We need the coil for an ironless disc generator with twelve coils, four in series a phase, between two turning discs of sixteen magnets. That makes 18,000 coils a year.

Measured from the machine's axis, the magnets cover radius 53 to 94 mm. The field between them is about 0.75 T. Each coil has a 30° sector to itself, between radius 45.5 and 98.5 mm. Leave at least 2 mm for casting resin to neighbours and edges. The thickness for copper and insulation is 7.6 mm.

At 500 rpm each coil should give about 7 V without load. It carries 8.3 A continuously. When the generator is shorted as a brake, the current starts at 100 A, dies away within 0.3 s and then stays at up to 16 A without end, which brings the winding to 175 °C in air of 20 °C. Both ends must come out at the inner edge, where they are joined, and must not cross the turns, because there is no height to spare.

A wedge fits a 30° sector best. The eye is 21.6 mm long and widens from 2.7 to 14.2 mm, so the 13.5 mm legs run parallel to their neighbours with 2.1 mm of resin between.

Round wire would leave gaps and bring one tail out from the eye across the turns. I use enamelled copper ribbon, 3.6 × 0.44 mm, wound from its middle outward as two pancakes. The ribbon changes level inside the eye and both tails end outside. Two widths of 3.66 mm with 0.1 mm of paper make 7.4 of the 7.6 mm; 27 layers of 0.49 mm make 13.2 of the 13.5 mm.

That gives 53 turns, 26½ in each pancake. At 3.85 m/s, 53 × 2 × 0.75 T × 0.041 m gives a peak of 12.5 V, or 8.9 V rms, and I expect about 7 V after the loss from the legs' width. At 8.3 A the copper carries about 5.2 A/mm², and at the brake's 16 A about 10 A/mm². Because of the 175 °C that this brings, the enamel must be of class 220 and the paper aramid.

The model, in build123d:

```python
"""Coil. The origin is its middle, 72 mm from the machine's axis, and +X points away from that axis."""

import math
from build123d import *

DRUM_H = 44
DRUM_WALL = 4
DRUM_TOP = DRUM_H / 2
ROOM_TOP = DRUM_TOP - DRUM_WALL
MAGNET_T = 8
IRON_T = 5
IRON_FACE = ROOM_TOP - IRON_T
AIR_GAP = 1
STATOR_TOP = IRON_FACE - MAGNET_T - AIR_GAP
SKIN_T = 0.2
COILS, COIL_R, COIL_EYE, COIL_LEG, COIL_GAP, COIL_CORNER = 12, 72, 21.6, 13.5, 2.1, 1.5
COIL_T = 2 * (STATOR_TOP - SKIN_T)
COIL_STEP = 360 / COILS


def coil_eye(grown=0):
    """The wedge that a coil is wound on, about its middle."""
    half = math.radians(COIL_STEP / 2)
    inner, outer = ((COIL_R + x) * math.tan(half) - (COIL_LEG + COIL_GAP / 2) / math.cos(half) for x in (-COIL_EYE / 2, COIL_EYE / 2))
    with BuildSketch() as eye:
        Polygon((-COIL_EYE / 2, -inner), (COIL_EYE / 2, -outer), (COIL_EYE / 2, outer), (-COIL_EYE / 2, inner), align=None)
        fillet(eye.vertices(), COIL_CORNER)
        if grown:
            offset(amount=grown)
    return eye.sketch


outline, eye = coil_eye(COIL_LEG), coil_eye()
with BuildPart() as part:
    with BuildSketch(Plane.XY.offset(-COIL_T / 2)):
        add(outline)
        add(eye, mode=Mode.SUBTRACT)
    extrude(amount=COIL_T)

result = part.part
```
